- A small servo in a humanoid's trunk turns the trunk on the waist. This part carries its torque down through the waist bearing, which takes all other loads.
- Datum: the servo's horn face, pointing down; depths count from it.
- Horn: 28 mm across, eight M2.5 threads 6 mm deep on a 22 mm circle, 8 mm pilot hole 3 mm deep.
- Round the horn, the trunk leaves a 30 mm hole. The bearing starts 9.5 mm down and has a 20 mm bore.
- Waist yoke: a slot 15.4 × 10.2 mm with 2.6 mm corners, from 19.5 to 29.5 mm down. Its rear wall is 5 mm from the axis. A 4.5 mm hole enters that wall from behind, 26.2 mm down, with a seat for an M4 × 20 screw head 14 mm from the wall.
- Torque 2.8 N m rated, 8.4 N m peak, reversing; play would make the upper body rattle.
- The yoke is pushed on from below, with the part already on the horn.
- 12 a year.

It must slide endwise into its slot and yet have no play afterwards. So the lower end has two flats, 10 mm apart, with 0.2 mm of room in the slot. An M4 screw from behind then draws the rear flat hard against the wall.

The flat is 9.8 mm wide. With about 2.5 kN in the screw it takes 2,500 × 0.0049 = 12 N m to tip it off the wall, more than the 8.4 N m peak. The thread runs through the full 10 mm, and the screw uses 6 mm of it.

The part is turned from 7075, with flats and holes milled. A 7.97 mm spigot centres it on the horn. The flange is 28 mm across, like the horn, and clears the trunk's hole by 1 mm. At 4 mm thick it gives M2.5 × 8 screws 4 mm of thread, and their heads end 3 mm above the bearing.

The 14 mm shank passes the bearing with 3 mm all round. The flats reach 1 mm above the slot, so the round part never touches the yoke.

CAD program (FreeCAD, mm):

```python
"""Waist coupler. z points up, with the servo's horn face at z = 228.5, and +y points to the rear."""

import math
import FreeCAD as App
import Part
from FreeCAD import Vector

Y = Vector(0, 1, 0)
Z = Vector(0, 0, 1)


def polar(radius, degrees):
    return radius * math.cos(math.radians(degrees)), radius * math.sin(math.radians(degrees))


def circle_of(radius, count, start=0):
    return [polar(radius, start + 360 * k / count) for k in range(count)]


CLEARANCE = {2.5: 2.9, 3: 3.4, 4: 4.5, 5: 5.5, 6: 6.6}

SMALL_FACE = 21.5
SMALL_HORN_Z = 25
SMALL_HORN = 28
SMALL_CIRCLE = 11
SMALL_PILOT = 8
SHAFT_FIT = 0.03
YOKE_TOP_Z = 199
YOKE_TOP_THICK = 6
TURN_BEARING_Z = YOKE_TOP_Z + YOKE_TOP_THICK + 2
BASE_TOP = 232
TURN_HORN_Z = BASE_TOP + SMALL_FACE - SMALL_HORN_Z
COUPLER_D, COUPLER_FLATS, COUPLER_FLANGE = 14, 10, 4
TANG_SCREW_D, TANG_SCREW_Z = 4, YOKE_TOP_Z + 3.3
COUPLER_SCREW_D = 2.5
FILLET = 1

under, spigot = TURN_HORN_Z - COUPLER_FLANGE, (SMALL_PILOT - SHAFT_FIT) / 2
shaft = COUPLER_D / 2

# Half section of (radius, z), revolved about z
section = [
    (shaft, under - FILLET),
    (shaft, YOKE_TOP_Z + 0.5),
    (shaft - 0.5, YOKE_TOP_Z),
    (0, YOKE_TOP_Z),
    (0, TURN_HORN_Z + 2),
    (spigot - 0.4, TURN_HORN_Z + 2),
    (spigot, TURN_HORN_Z + 1.6),
    (spigot, TURN_HORN_Z),
    (SMALL_HORN / 2, TURN_HORN_Z),
    (SMALL_HORN / 2, under),
    (shaft + FILLET, under),
]
points = [Vector(0, r, z) for r, z in section]
crown = Vector(0, shaft + FILLET - FILLET * math.sqrt(0.5), under - FILLET + FILLET * math.sqrt(0.5))
fillet = Part.Arc(points[-1], crown, points[0]).toShape()
profile = Part.Face(Part.Wire(Part.makePolygon(points).Edges + [fillet]))
coupler = profile.revolve(Vector(0, 0, 0), Z, 360)

# Flats of the tang
cuts = []
flat_depth = COUPLER_D - COUPLER_FLATS / 2
for y in (COUPLER_FLATS / 2, -COUPLER_D):
    cuts.append(Part.makeBox(2 * COUPLER_D, flat_depth, TURN_BEARING_Z + 3 - YOKE_TOP_Z,
                             Vector(-COUPLER_D, y, YOKE_TOP_Z)))

# Clearance holes for the horn screws
for x, y in circle_of(SMALL_CIRCLE, 8):
    cuts.append(Part.makeCylinder(CLEARANCE[COUPLER_SCREW_D] / 2, COUPLER_FLANGE, Vector(x, y, under), Z))

# Tapped hole through the tang
cuts.append(Part.makeCylinder(TANG_SCREW_D / 2, COUPLER_FLATS, Vector(0, -COUPLER_FLATS / 2, TANG_SCREW_Z), Y))

for tool in cuts:
    coupler = coupler.cut(tool)

result = coupler.removeSplitter()
Part.show(result)
```
